An arm's tool lock often clamps a gripper by this part.

Datum: x and z from the gripper's axis, y = 0 on the face toward the gripper's coupling block.

- Arm's flat face: y = 13.
- Clamping studs: (±21, −0.5), with 13.96 mm feet 2.5 mm long and M8 screws; 5 kN pull each.
- Locating bushes: (±50, −7), 16.03 mm outside, 12.8 mm long, pressed in from y = 0. Their 17.94 mm collars stand 4 mm into the coupling block and locate the plate on it.
- Coupling block: 124 mm wide, down to z = −29.5, M6 threads at (±40, 4.5) and (±53, −22). A lip on it begins at z = 17.5.
- Air: 4 mm ways at (25, −19) and (35, −6), sealed at y = 0 by 5 × 1.5 O-rings.
- Contact block: 32 × 12 × 6 mm, flush with y = 13, centred at (0, −23.2). Its plug passes behind.
- Tilting moment: 126 N·m.
- 150 a year.

Repeated clamping wears the coupling face, so the plate is C45 with that face induction hardened. It and the bush seats are ground; the rest is milled and phosphated.

It is 13 mm thick. The stud seats take 3 mm of that and leave 10 mm of M8 thread under each stud. The bushes end 0.2 mm below the face, so the flat face meets the arm first.

Four M6 screws tie it to the block, their heads sunk 6.5 mm. The payload tries to open the joint at the top. About the lower edge, the upper pair has a 34 mm lever and takes about 1.8 kN each, well under the preload of some 10 kN.

The contact block lies in a notch 32.4 mm wide and 6 mm deep. A narrower notch, 16 mm wide, goes right through for the plug. Both are open at the lower edge. Behind the contact block that leaves a gap of 7 mm, too narrow for a finger, so the plug's ring is turned with the contact block drawn out to the back.

The part in build123d (millimetres):

```python
"""Rear plate. Here the face toward the coupling block lies at y = 124, and the arm's face at y = 137."""

import math
from collections import namedtuple
from build123d import *

RIGHT = (1, 0, 0)
BACK = (0, 1, 0)
FRONT = (0, -1, 0)
UP = (0, 0, 1)
SIDES = (1, -1)
TAP_DRILL = {3: 2.5, 4: 3.3, 5: 4.2, 6: 5, 8: 6.8}
DRILL_POINT = 118
EDGE = 0.3
LEAD_IN = 0.5
Holes = namedtuple("Holes", "kind mouths way d depth pilot", defaults=[0])
BODY_H = 59
AXIS_Z = BODY_H / 2
BLOCK_W, BLOCK_END = 124, 124
REAR_END, REAR_TOP = 137, 11.5
REAR_T = REAR_END - BLOCK_END
REAR_SCREWS, REAR_SINK = [(s * x, z) for x, z in ((40, 4.5), (53, -22)) for s in SIDES], 6.5
STUDS = [(s * 21, -0.5) for s in SIDES]
LOCATORS = [(s * 50, -7) for s in SIDES]
LOCATOR_D = 16
STUD_FOOT_D = 14
STUD_FOOT_L = 2.5
CLOSE_Z = -6
DUCT_X, PORT_X, OPEN_PORT_Z, DUCT_D = 35, 25, -19, 4
PORTS = [(PORT_X, OPEN_PORT_Z), (DUCT_X, CLOSE_Z)]  # O-rings in the arm's face seal them
FACE_SEAL_DEPTH = 1.15  # for a cord of 1.5
BAY_H = 12.5
CABLE_WAY_W = 16
CONTACT_W, CONTACT_H, CONTACT_T, CONTACT_R, CONTACT_PLAY = 32, 12, 6, 3.5, 0.4
CONTACT_Z = BAY_H - AXIS_Z - (CONTACT_H + CONTACT_PLAY) / 2
CONTACT_SCREW_PITCH = 24
CONTACT_SCREWS = [(s * CONTACT_SCREW_PITCH / 2, CONTACT_Z) for s in SIDES]


def at_y(y, points):
    return [(x, y, z) for x, z in points]


REAR_HOLES = {
    "screw holes": Holes("drilled", at_y(REAR_END, REAR_SCREWS), FRONT, 6.6, REAR_T + 0.5),
    "counterbores": Holes("flat", at_y(REAR_END, REAR_SCREWS), FRONT, 11, REAR_SINK),
    "stud seats": Holes("flat", at_y(REAR_END, STUDS), FRONT, STUD_FOOT_D, STUD_FOOT_L + 0.5),
    "stud screws": Holes("tapped", at_y(BLOCK_END, STUDS), BACK, 8, REAR_T, REAR_T + 2),
    "bush seats": Holes("reamed", at_y(BLOCK_END, LOCATORS), BACK, LOCATOR_D, REAR_T + 1, REAR_T + 2),
    "ports": Holes("drilled", at_y(BLOCK_END, PORTS), BACK, DUCT_D, REAR_T + 0.5),
    "face seal seats": Holes("flat", at_y(BLOCK_END, PORTS), BACK, 8, FACE_SEAL_DEPTH),
    "contact screws": Holes("tapped", at_y(BLOCK_END, CONTACT_SCREWS), BACK, 3, REAR_T - CONTACT_T + 1, REAR_T - CONTACT_T + 2),
}


def facing(origin, way):
    """A place whose z points along way."""
    return Plane(origin, x_dir=UP if way[0] else RIGHT, z_dir=way).location


def pilot_d(holes):
    """The drill that goes before a tap or reamer."""
    return TAP_DRILL[holes.d] if holes.kind == "tapped" else round(holes.d) - (0.2 if holes.d < 13 else 0.5)


def point_l(d):
    return d / 2 / math.tan(math.radians(DRILL_POINT / 2))


def cut_holes(table):
    """Sinks each set of holes into the part that is being built."""
    for holes in table.values():
        d, depth = (pilot_d(holes), holes.pilot) if holes.pilot else (holes.d, holes.depth)
        r = holes.d / 2
        mouth = [(r + EDGE, 0), (r, EDGE)] if holes.kind == "reamed" else [(r, 0)]
        tip = depth + point_l(d) if holes.pilot or holes.kind == "drilled" else depth
        outline = dict.fromkeys([(0, 0), *mouth, (r, holes.depth), (d / 2, holes.depth), (d / 2, depth), (0, tip)])
        with BuildPart(mode=Mode.PRIVATE) as hole:
            revolve(half_section(*outline))
        with Locations(*[facing(place, holes.way) for place in holes.mouths]):
            add(hole.part, mode=Mode.SUBTRACT)


def half_section(*points):
    """The half section of a round shape about z, from points (radius, z)."""
    with BuildSketch(Plane.XZ) as section:
        with BuildLine():
            Polyline(*points, close=True)
        make_face()
    return section.sketch


def notch(width):
    """An opening in the rear plate's lower edge, on the coupling face."""
    with BuildSketch(Plane.XZ.offset(-REAR_END)) as outline:
        with Locations((0, -AXIS_Z)):
            RectangleRounded(width, 2 * BAY_H, CONTACT_R)
    return outline.sketch


with BuildPart() as plate:
    with BuildSketch(Plane.XZ.offset(-BLOCK_END)):
        with Locations((0, -AXIS_Z)):
            Rectangle(BLOCK_W, AXIS_Z + REAR_TOP, align=(Align.CENTER, Align.MIN))
    extrude(amount=-REAR_T)
    chamfer(plate.edges().filter_by(Axis.Y, reverse=True), EDGE)
    extrude(notch(CONTACT_W + CONTACT_PLAY), CONTACT_T, mode=Mode.SUBTRACT)
    extrude(notch(CABLE_WAY_W), REAR_T, mode=Mode.SUBTRACT)
    cut_holes(REAR_HOLES)
    chamfer([edge for edge in plate.edges().group_by(Axis.Y)[-1].filter_by(GeomType.CIRCLE) if math.isclose(2 * edge.radius, STUD_FOOT_D)], LEAD_IN)

result = plate.part
```
